When a tonearm is parked in its rest, a latch keeps it there. Datum: the latch's pivot, seen along the arm tube; x points away from the platter, y up.

- Pivot: a nylon boss on the rest, 4.4 mm across and 3.2 mm long, closed by a 6 mm washer.
- Arm tube: 9 mm across, centred at x = −8.5, y = +2. It leaves toward −x.
- The latch opens 70°, lifting clear of the tube, and must stay shut or open by itself.
- For this the rest has a sprung bump, 2.4 mm across, 6.1 mm from the pivot at 45° below +x, which can give 1 mm; and a fixed 2.4 mm stud, 5.6 mm out at 119° below +x, as the open stop.
- Pull of the tube toward the platter: up to 17 N.
- Worked by one finger; slid over the tube's end at assembly. 3,000 a year.

A hook that swings over the tube can be opened with one finger and needs no separate catch. It is a flat acetal moulding, 3 mm thick, which slides well on the nylon boss and past the bump.

The hook is 9.6 mm wide inside, 0.3 mm clear of the tube on each side, with a 2.6 mm wall. The tube pulls 2 mm above the pivot, so its pull turns the hook down, toward shut. At worst, 17 N on a lever of about 6.5 mm bends the bow with 110 N·mm; over 3.4 mm³ that is 33 MPa, about half of acetal's yield.

A curved lobe beside the hub rests against one side of the bump when shut and the other when open. It has to push the bump 1 mm aside to pass. When open, it meets the stud.

The 4.6 mm bore turns freely on the boss. A short tab on top takes the finger, and a 0.6 mm chamfer on the face toward the rest guides the hook over the tube.

CAD program (CadQuery, mm):

```python
"""Latch. Its pivot lies below the tube's axis, so a pull on the arm draws it shut. About 2.5 N at the tab clicks its lobe past the rest's sprung bump."""

from math import acos, atan2, cos, degrees, hypot, radians, sin
import cadquery as cq


def apart(r1, r2, distance):
    """The angle between two points, at radii r1 and r2, that lie so far apart."""
    return degrees(acos((r1 ** 2 + r2 ** 2 - distance ** 2) / (2 * r1 * r2)))


AXIS_Z = 44
TUBE_D = 9
LATCH_T = 3
LATCH_AT = (8.5, AXIS_Z - 2)
LATCH_OPEN = 70
LATCH_BOSS = 4.4
LATCH_PLAY = 0.2
LATCH_TUBE, LATCH_LEAD = (-LATCH_AT[0], AXIS_Z - LATCH_AT[1]), 0.6  # the hook's lead-in for the tube, on its side toward the rest
LOBE_R = 4.6
LOBE_W = 2.6
CLICK_WAY = -45
CLICK_D = 2.4
CLICK_RISE = 1
CLICK_R = LOBE_R + LOBE_W / 2 + CLICK_D / 2 - CLICK_RISE
LOBE_GAP = apart(LOBE_R, CLICK_R, (LOBE_W + CLICK_D) / 2)


def outline(points, height):
    """A plate through (x, y) corners; a third number rounds that corner."""
    plate = cq.Workplane("XY").polyline([p[:2] for p in points]).close().extrude(height)
    for x, y, r in (p for p in points if len(p) == 3):
        plate = plate.edges(cq.selectors.NearestToPointSelector((x, y, height / 2))).fillet(r)
    return plate


def polar(r, angle):
    return r * cos(radians(angle)), r * sin(radians(angle))


def about(size, middle=0):
    return middle - size / 2, middle + size / 2


(far, near), top, wall = about(TUBE_D + 0.6, -LATCH_AT[0]), AXIS_Z + TUBE_D / 2 - LATCH_AT[1], 2.6
hook = outline([(far, -0.5, 1), (far, top, 3.5), (near, top, 3.5), (near, 0), (near + wall, 0), (near + wall, top + wall, 5),
                (far - wall, top + wall, 5.5), (far - wall, -0.5, 1)], LATCH_T)

hub = cq.Workplane("XY").circle(4).extrude(LATCH_T)

start, end = CLICK_WAY + LOBE_GAP, CLICK_WAY + LATCH_OPEN - LOBE_GAP
middle = (start + end) / 2
inner, outer = about(LOBE_W, LOBE_R)
lobe = (
    cq.Workplane("XY")
    .moveTo(*polar(inner, start))
    .threePointArc(polar(inner, middle), polar(inner, end))
    .tangentArcPoint(polar(outer, end), relative=False)
    .threePointArc(polar(outer, middle), polar(outer, start))
    .tangentArcPoint(polar(inner, start), relative=False)
    .close()
    .extrude(LATCH_T)
)

tab_x, tab_y = 2.5 + 1.2, 10.8 - 9
tab = (
    cq.Workplane("XY")
    .center(-1.2, 9)
    .slot2D(2 * hypot(tab_x, tab_y) + wall, wall, degrees(atan2(tab_y, tab_x)))
    .extrude(LATCH_T)
)

bore = cq.Workplane("XY").circle((LATCH_BOSS + LATCH_PLAY) / 2).extrude(LATCH_T)
lead = cq.Workplane(obj=cq.Solid.makeCone(TUBE_D / 2 + LATCH_LEAD, TUBE_D / 2, LATCH_LEAD, cq.Vector(*LATCH_TUBE, 0)))

result = hook.union(hub).union(lobe).union(tab).cut(bore).cut(lead)
```
